- This block joins the lower end of a robot's arm to the two side plates of its wrist.
- Datum: the arm's end face, and the wrist's turning axis seen from above.
- Arm: 70 mm wide, from 26 mm in front of the axis to 39 mm behind it. It has four M6 threads, 16 mm left and right of the middle, in rows 20 mm in front and 33 mm behind, and a 6 mm reamed hole in the middle of each row.
- Side plates: inner faces 92.6 mm apart, from 29 mm in front to 71 mm behind. In each, 19 mm below the datum: M8 clearance holes at 0 and 48 mm behind, and 6 mm pins at 18 mm in front and 63 mm behind.
- An air cylinder's eye begins 54 mm below the datum.
- Load, 163 mm in front of the axis: 400 N down in normal work, up to 1,350 N if the arm runs onto its buffer at full speed.
- Quantity: 120 a year.

The block has to place three parts squarely to one another, so I mill it from 38.1 mm 6061-T6 plate and hard anodise it. The pin holes and threads are plugged for that: a layer of 50 µm would narrow a pin hole by about 0.05 mm, and its fit rests on 0.02 mm. At 92.6 × 100 mm it fills the space between the side plates, and it ends 16 mm above the cylinder's eye.

The load stands 170 mm in front of the arm's middle: 230 Nm at the worst. Over screw rows 53 mm apart that is about 2,160 N per M6 screw, plus 340 N of direct pull, or 124 MPa. The screws enter from below, their heads sunk 18 mm, which leaves 20 mm of metal under each.

Pins take care of position, so the screws only clamp. Two are pressed into the top face and slip into the arm's end. Each side has two slip-fit holes for the side plate's pins and two M8 threads 20 mm deep. These end just short of the M6 screws' columns, so no holes meet.

The part in build123d (millimetres):

```python
"""Wrist block."""

from build123d import *

HALF = 12.7
BLOCK = 38.1
PITCH = {3: 0.5, 4: 0.7, 5: 0.8, 6: 1, 8: 1.25, 10: 1.5, 12: 1.75, 16: 2}
CLEARANCE = {3: 3.4, 4: 4.5, 5: 5.5, 6: 6.6, 8: 9, 10: 11, 12: 13, 20: 22}
COUNTERBORE = {4: 8, 5: 9.5, 6: 11, 8: 14.5, 10: 17.5}
LEAD_IN = 0.5
DOWEL_D = 6
DOWEL_IN = 12
PIN_GRIP, PIN_SLIP = 0.02, 0.02  # holes for m6 pins are reamed so much under to hold them, or over to slip on
TWO_Z = 380
TWO_D = 65
TWO_FACE = 12
TWO_ENDS_X = 16
WRIST_Y = 26
WRIST_Z = 70
WRIST_W = 118
WRIST_FRONT = -29
WRIST_REAR = 71
WRIST_TOP, WRIST_INSIDE = TWO_Z - WRIST_Z, WRIST_W - 2 * HALF
WRIST_SCREWS_Y = (0, 48)
WRIST_SCREW_Z = 291
WRIST_SINK = 18
WRIST_DOWELS_Y = (-18, 63)
HIGH = (Align.CENTER, Align.CENTER, Align.MAX)
WAY = {"+x": (1, 0, 0), "-x": (-1, 0, 0), "+y": (0, 1, 0), "-y": (0, -1, 0), "+z": (0, 0, 1), "-z": (0, 0, -1)}


def both(half, middle=0):
    return middle - half, middle + half


def grid(first, second):
    return [(u, v) for u in first for v in second]


def frame(origin, x_way, z_way):
    return Location(Plane(origin, x_dir=WAY[x_way], z_dir=WAY[z_way]))


def spots(way, level, points):
    """Places on the face at that level which looks that way; points give the two other coordinates, in the order x, y, z."""
    k = "xyz".index(way[1])
    return [frame((*p[:k], level, *p[k:]), "+y" if k == 0 else "+x", way) for p in points]


def on(parents, places):
    """Each of the places, on each of the parents."""
    return [a * b for a in (parents if isinstance(parents, list) else [parents]) for b in (places if isinstance(places, list) else [places])]


def drill(places, d, depth):
    with Locations(*places):
        Cylinder(d / 2, depth, align=HIGH, mode=Mode.SUBTRACT)


def tap(places, m, depth):
    """Blind tapped holes: the core is drilled three pitches deeper than the thread."""
    drill(places, m, depth)
    drill(places, round(m - PITCH[m] + 0.01, 1), depth + 3 * PITCH[m])


def clear(places, m, depth, sink=0):
    """Clearance holes, counterbored for a cap head if sink is given."""
    drill(places, CLEARANCE[m], depth)
    if sink:
        drill(places, COUNTERBORE[m], sink)


def seat(places, d, depth):
    """Fitting bores with a lead-in."""
    drill(places, d, depth)
    with Locations(*places):
        Cone(d / 2, d / 2 + LEAD_IN, LEAD_IN, align=HIGH, mode=Mode.SUBTRACT)


def pin_holes(places, fit, d=DOWEL_D):
    """Blind reamed holes for pins, so much over their size."""
    seat(places, d + fit, DOWEL_IN + 2)


def brick(xs, ys, zs, mode=Mode.ADD):
    with Locations((min(xs), min(ys), min(zs))):
        Box(*(max(v) - min(v) for v in (xs, ys, zs)), align=Align.MIN, mode=mode)


TWO_WALLS = both((TWO_D - TWO_FACE) / 2, TWO_D / 2)
TWO_SCREWS = grid(both(TWO_ENDS_X), TWO_WALLS)
TWO_DOWELS = grid([0], TWO_WALLS)

with BuildPart() as block:
    brick(both(WRIST_INSIDE / 2), (WRIST_FRONT, WRIST_REAR), (-BLOCK, 0))
    clear(on(Pos(0, -WRIST_Y, 0), spots("-z", -BLOCK, TWO_SCREWS)), 6, BLOCK, WRIST_SINK)
    pin_holes(on(Pos(0, -WRIST_Y, 0), spots("+z", 0, TWO_DOWELS)), -PIN_GRIP)
    for way, x in zip(("-x", "+x"), both(WRIST_INSIDE / 2)):
        tap(spots(way, x, grid(WRIST_SCREWS_Y, [WRIST_SCREW_Z - WRIST_TOP])), 8, 20)
        pin_holes(spots(way, x, grid(WRIST_DOWELS_Y, [WRIST_SCREW_Z - WRIST_TOP])), PIN_SLIP)

result = block.part
```
